To trim a pool cleaner under water, about 0.4 N of lift is needed high in its hollow handle. From the pool floor (z = 0, y forward), the cavity at z = 197 is 61 mm wide and runs from y = −72 to 28; it narrows to a rounded bottom at z = 174.5 and a crowned roof at z = 212, which slopes down toward the rear at 19 degrees. A screw boss 12 mm across, rising forward at 45 degrees, ends at y = −26, z = 192, where a slimmer one from the roof meets it. Water must be able to flood and drain the bottom of the cavity. The part sits loose until a cover shuts over it, for 60,000 handles a year.

A sealed air space would need a watertight joint; closed-cell foam keeps its lift even when scratched. At 0.08 g/cm³, 0.4 N takes about 45 cm³, and this shape holds an estimated 48 cm³.

It fills the top of the cavity, where lift rights the head best. Its faces follow the walls with about 0.1 mm to spare, so cover and bowl hold it without fastening. The underside is flat at z = 191, which leaves the bottom of the bowl free to flood and drain. The forward end stops near y = 19, because lift is wanted toward the rear.

A tapered hole at 45 degrees, about 13 mm across, drops over the screw boss and keeps the float from shifting. The piece is foamed to shape in a closed mould that parts at the rim, with a pin for the hole.

The part in CadQuery (millimetres):

```python
"""Float. Closed-cell foam that fills the top of the handle.

It is drawn in the frame of the cleaner's flow tube, which leans 45 degrees forward:
the origin lies 39 mm above the pool floor, z (the station) runs up the tube, and y points up and to the rear.
FLOOR brings places measured from the pool floor into this frame.
"""

import math
import cadquery as cq

LEAN = 45
INLET_Z = 39
TUBE_AXIS = (0, math.cos(math.radians(LEAN)), math.sin(math.radians(LEAN)))
TUBE = cq.Plane(origin=(0, 0, INLET_Z), xDir=(-1, 0, 0), normal=TUBE_AXIS)
FLOOR = cq.Location(TUBE).inverse
WALL = 2.5
RIM_Z = 197
HANDLE = [(0, -75), (18, -71), (30.5, -61), (34, -45), (32, -22), (25.5, 0), (16, 19), (0, 35)]
BOWL = (-42, 172, 2.4)  # lowest y, lowest z, fullness
HANDLE_SCREW = (127, 90)  # y, station of the joint
COVER_T = 4
CROWN = (-28, 216.5, 0.88)  # highest y, highest z, size at its foot
SCOOP = 1.5
FLOAT_Z, FLOAT_TAIL = 191, 19  # the float's underside and its forward end, from the pool floor; with a steel weight farther forward it trims the head under water
LENS_AT = (0, -51, 207.4)
LENS_TILT = 19


def handle_section(size, z, middle):
    right = [(x * size, middle + (y - middle) * size, z) for x, y in HANDLE]
    ring = right + [(-x, y, z) for x, y, z in right[-2:0:-1]]
    return cq.Wire.assembleEdges([cq.Edge.makeSpline([cq.Vector(*p) for p in ring], periodic=True)])


def bowl(inset, top=1.04):
    """The handle's underside, or a face inset from it."""
    y, low, full = BOWL
    size = 1 - inset / 26
    sections = [
        handle_section(size * f, low + inset + (RIM_Z - low - inset) * f**full, y)
        for f in (0.15, 0.35, 0.55, 0.72, 0.87, top)
    ]
    return cq.Workplane(obj=cq.Solid.makeLoft(sections))


def crown(inset, foot=1.12):
    """The handle's top, or a face inset from it."""
    y, high, size = CROWN
    sections = [
        handle_section((size - inset / 60) * f, high - inset - (high - RIM_Z - COVER_T) * f * f, y)
        for f in (foot, 0.92, 0.72, 0.5, 0.3, 0.12)
    ]
    return cq.Workplane(obj=cq.Solid.makeLoft(sections))


def under_lens(depth):
    ramp = (
        cq.Workplane("XY")
        .box(60, 30, 20, centered=(True, False, False))
        .rotate((0, 0, 0), (1, 0, 0), 24)
        .translate((0, 24, -depth))
    )
    return (
        cq.Workplane("XY")
        .box(60, 46, 20, centered=(True, False, False))
        .translate((0, -22, -depth))
        .union(ramp)
        .rotate((0, 0, 0), (1, 0, 0), LENS_TILT)
        .translate(LENS_AT)
    )


def over(z):
    return cq.Workplane("XY").box(200, 200, 40, centered=(True, True, False)).translate((0, 0, z))


inset = WALL + 0.1

# the forward end, a blunt wedge square to the tube
tail = (
    cq.Workplane(cq.Plane(origin=(0, FLOAT_TAIL, RIM_Z), xDir=TUBE.yDir, normal=TUBE.xDir))
    .polyline([(3, 30), (0, 0), (3, -30), (-30, -30), (-30, 30)])
    .close()
    .extrude(120, both=True)
)

upper = crown(SCOOP + inset).cut(under_lens(inset)).cut(tail).intersect(over(RIM_Z))
lower = bowl(inset, 1).cut(tail).intersect(over(FLOAT_Z))
foam = upper.union(lower)

float_hole = (
    cq.Workplane("XZ", origin=(0, HANDLE_SCREW[0], 0))
    .polyline([(0, 40), (13.7 / 2, 40), (11.7 / 2, 150), (0, 150)])
    .close()
    .revolve(360, (0, 0), (0, 1))
)

result = cq.Workplane(obj=foam.val().moved(FLOOR)).cut(float_hole)
```
